- Carries the rating and safety text under a floor robot, for its whole life.
- It sits in a flat recess of the ABS underside, 49 x 30 mm and 0.3 mm deep, with corners of 2.5 mm radius.
- The underside passes 3 mm above the floor. Dust and hair brush along it, and users wipe it with a damp cloth.
- Fitted by hand, by eye, in one go.
- 100,000 a year.

Paper would soak and fray when it is wiped, so this is self-adhesive polyester film, cut on a steel-rule die.

The film is 0.2 mm thick. In a 0.3 mm recess its face lies 0.1 mm below the surface around it, so a wiping cloth is less likely to catch an edge and peel it.

I make it 48 x 24 mm. That leaves 0.5 mm a side across the recess, enough to place it by eye without riding up the rim, and 6 mm in all along it. The corners have a radius of 2 mm: a sharp corner is where a label starts to lift, and it would also foul the recess's own rounded corners.

The model, in CadQuery:

```python
"""Label."""

import cadquery as cq

LABEL = (48, 24)
LABEL_T = 0.2
TAPE_R = 2

label = (
    cq.Workplane("XY")
    .rect(*LABEL)
    .extrude(LABEL_T)
    .edges("|Z")
    .fillet(TAPE_R)
)

result = label
```
